The main circuit board of our benchtop washer sits above the mains parts. I want one piece that carries the board and also roofs the mains bay against drips and loose wires.

Datum: the rear panel's inner face is y = 0 with y forward, the board's left edge is x = 0, and the top of a support post is z = 0. The board is 135 x 96, from y = 6.5 to 102.5, with its underside at z = 10 and fixing holes 5 mm in from its edges. The M3 post stands at x = 57, y = 100.5. The rear panel has M3 clearance holes at x = 27 and 108, z = 13. An M4 earth lead comes up from below at x = 43, y = 84.5. Of the live terminals to be roofed, those of the mains switch lie farthest right: in their sleeves they reach x = 141.75, at y = 9.5 to 23.5 and up to z = -11.7.

Plugging in connectors pushes down with about 20 N. Keep within 10 mm of the board's sides and 110 mm of the panel. 400 a year.

A flat sheet with one fold does both jobs. If it ended 3 mm past the board at the right, as it does at the left, its edge would lie at x = 138, 3.75 mm short of the outer side of the switch's terminals, and a drip off it would land on them. So the sheet runs on to x = 145, 3.25 mm beyond the terminals and still within 10 mm of the board. It is 1.5 mm galvanised steel, cut by laser and folded, with no tooling and no paint, so screws and earth stud make good contact.

The sheet is 148 mm wide and reaches 105.5 mm forward from the panel, so it extends 3 mm past the board at the left and at the front, and 10 mm at the right. Its flange turns up 20 mm at the rear, where two clinched nuts take screws from outside. Nobody has to reach behind the board.

In front, a 3.4 mm hole takes a screw into the post, which carries the push of the connectors near the front edge.

Four 4.2 mm holes hold clinched standoffs for the board, and a 4 mm hole holds an earth stud that points down to its lead. The front corners are rounded to 3 mm.

The model, in FreeCAD:

```python
"""Board shelf. Also the roof of the mains bay, with an earth stud of its own.

x and y are the washer's own: the board's left edge is x = 5, the rear panel's inner face is y = 184.5, and y runs to the rear. z = 0 is the top of the post.
"""

import FreeCAD as App
import Part
from FreeCAD import Vector
import math

UP = Vector(0, 0, 1)
FRONT = Vector(0, -1, 0)
CLEAR = {2.5: 2.9, 3: 3.4, 4: 4.5, 5: 5.5}
CLINCH_HOLE = {3: 4.2, 4: 5.4}
BASE_Z, STEEL, STEEL_R = 7, 1.5, 1.5
FLOOR_Z = BASE_Z + STEEL
REAR_Y = 186
SHELF_FLANGE = 20
BOARD_AT = (5, 82)
BOARD = (135, 96, 1.6)
BOARD_EDGE = 5
BOARD_POST, BOARD_POST_AT = 75, (62, 84)
BOARD_SHELF_Z, BOARD_SHELF_X, BOARD_SHELF_Y = FLOOR_Z + BOARD_POST, (2, 150), 79  # at the right it also roofs the mains switch's terminals
BOARD_HOLES = [(x, y) for x in (BOARD_EDGE, BOARD[0] - BOARD_EDGE) for y in (BOARD_EDGE, BOARD[1] - BOARD_EDGE)]
BOARD_SHELF_SCREWS = [(x, BOARD_SHELF_Z + 13) for x in (32, 113)]
SHELF_STUD_AT = (48, 100)


def shelf(span, front, floor_holes, flange_holes):
    """Screwed to the rear panel by a flange that points up; its underside is z = 0. front: the y of its front edge."""
    x, back = span[0], REAR_Y - STEEL
    outer = STEEL_R + STEEL
    bend_y, bend_z = back - outer, outer

    def on_bend(radius):
        d = radius * math.sqrt(0.5)
        return Vector(x, bend_y + d, bend_z - d)

    p1 = Vector(x, front, 0)
    p2 = Vector(x, bend_y, 0)
    p3 = Vector(x, back, bend_z)
    p4 = Vector(x, back, SHELF_FLANGE)
    p5 = Vector(x, back - STEEL, SHELF_FLANGE)
    p6 = Vector(x, back - STEEL, bend_z)
    p7 = Vector(x, bend_y, STEEL)
    p8 = Vector(x, front, STEEL)
    section = Part.Wire([
        Part.LineSegment(p1, p2).toShape(),
        Part.Arc(p2, on_bend(outer), p3).toShape(),
        Part.LineSegment(p3, p4).toShape(),
        Part.LineSegment(p4, p5).toShape(),
        Part.LineSegment(p5, p6).toShape(),
        Part.Arc(p6, on_bend(STEEL_R), p7).toShape(),
        Part.LineSegment(p7, p8).toShape(),
        Part.LineSegment(p8, p1).toShape(),
    ])
    part = Part.Face(section).extrude(Vector(span[1] - span[0], 0, 0))
    for hole_x, hole_y, d in floor_holes:
        part = part.cut(Part.makeCylinder(d / 2, STEEL + 2, Vector(hole_x, hole_y, -1), UP))
    for hole_x, hole_z in flange_holes:
        part = part.cut(Part.makeCylinder(CLINCH_HOLE[3] / 2, STEEL + 2, Vector(hole_x, back + 1, hole_z), FRONT))
    return part


BOARD_SCREWS = [(BOARD_AT[0] + x, BOARD_AT[1] + y) for x, y in BOARD_HOLES]

part = shelf(BOARD_SHELF_X, BOARD_SHELF_Y,
             [(*BOARD_POST_AT, CLEAR[3]), (*SHELF_STUD_AT, 4), *[(x, y, CLINCH_HOLE[3]) for x, y in BOARD_SCREWS]],
             [(x, z - BOARD_SHELF_Z) for x, z in BOARD_SHELF_SCREWS])
front_corners = [e for e in part.Edges
                 if abs(e.CenterOfMass.y - BOARD_SHELF_Y) < 1e-4 and abs(e.Length - STEEL) < 1e-4]
part = part.makeFillet(3, front_corners)

result = part
Part.show(result)
```
